A spray drone's tank hangs between its legs. Four of these parts, one on each leg, hold it up.
- Leg: a plain tube, 18 mm outside with a 1 mm wall, leaning 19.5° from upright with its foot outboard. It may not be drilled.
- Tank: a level ledge meets the part from below. An upright M6 bolt comes up through it, 27 mm inboard of the leg's axis at that level, and stands 13.4 mm above the ledge.
- The tank's wall rises 14 mm inboard of the bolt.
- Load: up to 120 N down at the bolt.
- Height and turn on the leg must be adjustable, so that the bolts line up in assembly.
- Outdoors, wet with spray.
- 1,200 a year.

An undrilled leg and the need to adjust both point to a clamp: a split collar, 20 mm long, with an 18.05 mm bore and 2.5 mm walls. A 1.5 mm slit on the outboard side is drawn shut by two M3 screws. It can be nipped up, drawn into line by the tank's bolt and then tightened.

The load hangs 27 mm off the leg and turns the collar with 120 N × 0.027 m = 3.2 N·m, which the 20 mm length spreads along the thin tube.

Inboard, a lug that tapers to 12 mm at its tip carries the M6 thread. Its underside is cut 19.5° off square to the bore, so it sits level on the ledge, and the threaded hole is square to that face. The hole is 16 mm deep, more than the bolt's 13.4 mm. The lug stays inside the room before the tank's wall. The slanted seat and thread make it a milled part, in 6061-T6.

CAD program (CadQuery, mm):

```python
"""Tank bracket: z runs up the leaning leg's axis from the collar's lower end, x points outboard."""

import math
import cadquery as cq


def sin(angle):
    return math.sin(math.radians(angle))


def cos(angle):
    return math.cos(math.radians(angle))


def polar(radius, angle):
    return radius * cos(angle), radius * sin(angle)


M3_CLEAR = 3.4
LEAN = 19.5
SKID_X = 260
CUSHION_D = 28
SKID_Z = CUSHION_D / 2
COLLAR_OD, COLLAR_BORE, EAR_TIP, EAR_HALF, EAR_STEP, EAR_SCREW = 23, 18.05, 16, 4.5, 9.6, 12.6
SLIT = 1.5
PINCH_Z = (5, 15)
BRACKET_L, LUG_TIP, LUG_HALF, LUG_HEEL = 20, 32, 6, 12
TANK_Z = 240
LEDGE_Z = 28
TANK_BOLT_X = 143


def tangent(radius, x, y, way):
    """Where a line from (x, y) touches a circle about the origin."""
    return polar(radius, math.degrees(math.atan2(y, x) + way * math.acos(radius / math.hypot(x, y))))


def collar_section():
    """A ring round the leg that tapers to a pinch ear on the +x side and a lug on the -x side."""
    r = COLLAR_OD / 2
    ear_x, ear_y = tangent(r, EAR_TIP, EAR_HALF, 1)
    lug_x, lug_y = tangent(r, LUG_TIP, LUG_HALF, 1)
    return (
        cq.Workplane("XY")
        .moveTo(ear_x, ear_y)
        .threePointArc((0, r), (-lug_x, lug_y))
        .lineTo(-LUG_TIP, LUG_HALF)
        .lineTo(-LUG_TIP, -LUG_HALF)
        .lineTo(-lug_x, -lug_y)
        .threePointArc((0, -r), (ear_x, -ear_y))
        .lineTo(EAR_TIP, -EAR_HALF)
        .lineTo(EAR_TIP, EAR_HALF)
        .close()
    )


def pinch(body):
    """The seat and the holes of a collar's two M3 screws."""
    seat = cq.Workplane("XY").box(
        20 - EAR_STEP, 20 - EAR_HALF, BRACKET_L, centered=False
    ).translate((EAR_STEP, EAR_HALF, 0))
    screws = cq.Workplane("XZ").pushPoints([(EAR_SCREW, z) for z in PINCH_Z])
    clearance = screws.circle(M3_CLEAR / 2).extrude(-12)
    thread = (
        cq.Workplane("XZ")
        .pushPoints([(EAR_SCREW, z) for z in PINCH_Z])
        .circle(3 / 2)
        .extrude(12)
    )
    return body.cut(seat).cut(clearance).cut(thread)


LUG_SEAT = cq.Plane(
    origin=(-LUG_HEEL, 0, 0),
    xDir=(cos(LEAN), 0, -sin(LEAN)),
    normal=(sin(LEAN), 0, cos(LEAN)),
)
BRACKET_AT = (TANK_Z + LEDGE_Z - SKID_Z + LUG_HEEL * sin(LEAN)) / cos(LEAN)
LUG_HOLE = TANK_BOLT_X - (SKID_X - BRACKET_AT * sin(LEAN) - LUG_HEEL * cos(LEAN))


def make_tank_bracket():
    below_seat = cq.Workplane(LUG_SEAT).rect(100, 100).extrude(-30)
    bore = cq.Workplane("XY").circle(COLLAR_BORE / 2).extrude(BRACKET_L)
    slit = cq.Workplane("XY").box(20, SLIT, BRACKET_L, centered=(False, True, False))
    lug_hole = (
        cq.Workplane(LUG_SEAT)
        .workplane(offset=-1)
        .center(LUG_HOLE, 0)
        .circle(6 / 2)
        .extrude(30)
    )

    bracket = (
        collar_section()
        .extrude(BRACKET_L)
        .cut(below_seat)
        .cut(bore)
        .faces(">Z")
        .edges(cq.selectors.RadiusNthSelector(0))
        .chamfer(0.5)
        .cut(slit)
    )
    return pinch(bracket).cut(lug_hole)


result = make_tank_bracket()
```
